A space radar at 5.3 GHz radiates through ten of these units, all built in one year. Each is a set of 24 parallel waveguides, about 1 m square in all. Two stand end to end in every 2,000 mm of antenna, with at least 5 mm left to the next pair. A 0.5 mm slotted sheet will be bonded over the front with conductive adhesive, and its slots stand 40 mm apart along each guide. A feeding guide crosses the back at mid-length, square to the others, and must excite neighbouring guides in alternate sense because they lie half of its wavelength, 41.5 mm, apart. It has to be light, conduct all round, and stand 4.5 g at launch.

Slots 40 mm apart mean a guide wavelength of 80 mm, and at 5.3 GHz a channel 40 mm wide gives just that. With 1.5 mm walls the pitch becomes the required 41.5 mm. Neighbours share a wall, where separate tubes would have two.

Ten pieces do not pay for an extrusion die, so I mill each from 6061-T6 plate, 997 by 997.5 by 21.5 mm. The channels are 20 mm deep over a 1.5 mm floor and open in front, where the sheet closes them. About 8 kg remain.

Each channel is 960 mm long, twelve wavelengths, which places its closed ends a quarter wave past the last slots. Its corners have an 8.5 mm radius for the cutter. At mid-length, a 26 by 5 mm slot through each floor couples to the feeding guide. These slots tilt by 20° one way and the other in turn, which gives the alternate sense.

CAD program (CadQuery, mm):

```python
"""Subarray."""

import cadquery as cq

GUIDE_W = 40
GUIDE_H = 20
GUIDE_WALL = 1.5
GUIDE_CORNER = 8.5
GUIDE_PITCH, TRAY_H = GUIDE_W + GUIDE_WALL, GUIDE_H + GUIDE_WALL
SLOT_PITCH = 40
COUPLING_SLOT = (26, 5)
COUPLING_TILT = 20
PANEL, PANEL_GAP, RADAR_GUIDES = 2000, 6, 24
SUBARRAY = (PANEL - PANEL_GAP) / 2


def ports(guides):
    return [(k - (guides - 1) / 2) * GUIDE_PITCH for k in range(guides)]


ON_FLOOR = (True, True, False)


def slot_pairs(length):
    return int((length - 2 * GUIDE_WALL) / (2 * SLOT_PITCH))


def tilted_slots(guides, x=0):
    return [(x, y, COUPLING_TILT * (-1) ** k) for k, y in enumerate(ports(guides))]


length = SUBARRAY
guides = RADAR_GUIDES
height = TRAY_H
slots = tilted_slots(RADAR_GUIDES)

pocket = (
    cq.Sketch()
    .rect(slot_pairs(length) * 2 * SLOT_PITCH, GUIDE_W)
    .vertices()
    .fillet(GUIDE_CORNER)
)
pockets = (
    cq.Workplane("XY")
    .workplane(offset=GUIDE_WALL)
    .rarray(1, GUIDE_PITCH, 1, guides)
    .placeSketch(pocket)
    .extrude(height)
)

couplings = cq.Workplane("XY")
for x, y, angle in slots:
    couplings = couplings.moveTo(x, y).slot2D(*COUPLING_SLOT, angle)
couplings = couplings.extrude(GUIDE_WALL)

result = (
    cq.Workplane("XY")
    .box(length, guides * GUIDE_PITCH + GUIDE_WALL, height, centered=ON_FLOOR)
    .cut(pockets)
    .cut(couplings)
)
```
